This insert meters exhaust air from a cylinder and lets supply air in freely. Depths are from the top face of the cover that it screws into.

The cover's hole: 10.6 mm to 1.3 deep for a 9 × 1 mm O-ring, M10 × 0.75 to 13, 9.25 mm to 20, 8 mm to 30. Port air enters round the insert between 13 and 20; cylinder air enters at 27.5. A lip seal, 8 × 4.8 × 2.3 mm, acts as the check valve.

Inside runs a needle: 3.94 mm body with a 2.5 × 1 mm O-ring that seals in the insert, M3 × 0.35 thread, then a taper. It opens by 3.5 mm, until its body meets the bush above it. When shut, the body ends at 5.2, the thread at 12.9, and the taper narrows from 2.5 mm at 14.5 to 1 mm at 18. A loose retaining bush, 5.95 × 2 mm, must be held permanently above it against 10 bar.

Wide open, 21.5 cm³ should leave in about 0.05 s. Make 3,000 a year.

The bush has to be shut in for good, so the head has a thin rim that is rolled over it. That calls for a brass that forms cold: C260, turned from 12 mm hexagon bar.

Needle guide, thread and seat are cut in one chucking, so they share an axis. The seat is a 2.2 mm hole at 15.2 mm deep, exactly where the shut taper measures 2.2 mm. Guide and thread run on 1.3 mm past the shut needle's own, so the taper always seats first. The flow at full opening is still to be tested.

Exhaust rises through a 2.6 mm throat, passes the seat and leaves by a 2.4 mm cross hole into a 6.5 mm waist. The lip seal's groove starts at 21.5 mm. Above it a 7.6 mm collar backs the seal's heel, and leaves a 4.9 mm² ring for incoming air.

The model, in CadQuery:

```python
"""Flow cartridge. The rim on its head stands upright until needle and keeper (the retaining bush) are in, and is then rolled over the keeper.

It is drawn with the rim rolled; for the part as turned, set rolled to False.
"""

from math import cos, radians
import cadquery as cq

M3_FINE = (3, 0.35, 2.65)
M10_FINE = (10, 0.75, 9.25)
EDGE = 0.3
GLAND_DEPTH = 1.3
HEX_AF, HEX_H = 12, 3.5
NECK_D, CARTRIDGE_THREAD, WAIST_D, CARTRIDGE_L = 9, 11.8, 6.5, 25
CHECK_GROOVE_D = 4.8
CHECK_GROOVE_AT = 21.5
CHECK_GROOVE_W = 2.5
BACKING_D, BACKING_W = 7.6, 1.2  # backs the check seal's whole heel, and leaves 4.9 mm2 for incoming air
GUIDE_D, GUIDE_END, NEEDLE_NUT_END = 4, 6.5, 14.2  # reamed guide and thread run on past the shut needle
SIDE_HOLE_D, SIDE_HOLE_AT = 2.4, 13.4
SEAT_AT, ORIFICE_D, ORIFICE_L, THROAT_D = 15.2, 2.2, 1.5, 2.6  # wide open, it should let 21.5 cm3 out in about 0.05 s; still to be tested
KEEPER_D = 6
KEEPER_L = 2
RIM_D, RIM_BORE, RIM_T = 7.4, 4.6, 0.7  # as rolled over the keeper
RIM_H = RIM_T * (RIM_D ** 2 - RIM_BORE ** 2) / (RIM_D ** 2 - KEEPER_D ** 2)  # as turned
KEEPER_Z = HEX_H - KEEPER_L


def half_section(*points):
    """A section of (radius, z) points, to be revolved about z."""
    return cq.Workplane("XZ").polyline(points).close()


rolled = True

groove_end = CHECK_GROOVE_AT + CHECK_GROOVE_W
rim_bore, rim_h = (RIM_BORE, RIM_T) if rolled else (KEEPER_D, RIM_H)
r, waist = M10_FINE[0] / 2, WAIST_D / 2

head = (
    cq.Workplane("XY")
    .polygon(6, HEX_AF / cos(radians(30)))
    .extrude(HEX_H)
    .cut(
        half_section(
            (HEX_AF / 2 - 0.2, HEX_H), (HEX_AF / 2 + 1.2, HEX_H), (HEX_AF / 2 + 1.2, HEX_H - 0.8)
        ).revolve(360, (0, 0, 0), (0, 1, 0))
    )
)
stem = half_section(
    (0, 0), (NECK_D / 2, 0), (NECK_D / 2, -GLAND_DEPTH), (r, -GLAND_DEPTH),
    (r, 0.5 - CARTRIDGE_THREAD), (r - 0.5, -CARTRIDGE_THREAD), (waist, -CARTRIDGE_THREAD),
    (waist, -CHECK_GROOVE_AT), (CHECK_GROOVE_D / 2, -CHECK_GROOVE_AT),
    (CHECK_GROOVE_D / 2, -groove_end), (waist, -groove_end), (waist, -CARTRIDGE_L),
    (0, -CARTRIDGE_L),
).revolve(360, (0, 0, 0), (0, 1, 0))
backing = cq.Workplane("XY", origin=(0, 0, -CHECK_GROOVE_AT)).circle(BACKING_D / 2).extrude(BACKING_W)

# keeper seat, guide, needle thread, orifice and throat
bore = half_section(
    (0, HEX_H), (KEEPER_D / 2, HEX_H), (KEEPER_D / 2, KEEPER_Z),
    (GUIDE_D / 2 + EDGE, KEEPER_Z), (GUIDE_D / 2, KEEPER_Z - EDGE), (GUIDE_D / 2, -GUIDE_END),
    (M3_FINE[0] / 2, -GUIDE_END), (M3_FINE[0] / 2, -NEEDLE_NUT_END),
    (M3_FINE[2] / 2, -NEEDLE_NUT_END), (M3_FINE[2] / 2, -SEAT_AT),
    (ORIFICE_D / 2, -SEAT_AT), (ORIFICE_D / 2, -SEAT_AT - ORIFICE_L),
    (THROAT_D / 2, -SEAT_AT - ORIFICE_L), (THROAT_D / 2, -CARTRIDGE_L), (0, -CARTRIDGE_L),
).revolve(360, (0, 0, 0), (0, 1, 0))
side_hole = (
    cq.Workplane("XZ", origin=(0, 0, -SIDE_HOLE_AT))
    .circle(SIDE_HOLE_D / 2)
    .extrude(HEX_AF, both=True)
)
rim = (
    cq.Workplane("XY", origin=(0, 0, HEX_H))
    .circle(RIM_D / 2)
    .circle(rim_bore / 2)
    .extrude(rim_h)
)

cartridge = head.union(stem).union(backing).cut(bore).cut(side_hole).union(rim)
if rolled:
    cartridge = cartridge.faces(">Z").edges().fillet(EDGE)

result = cartridge
```
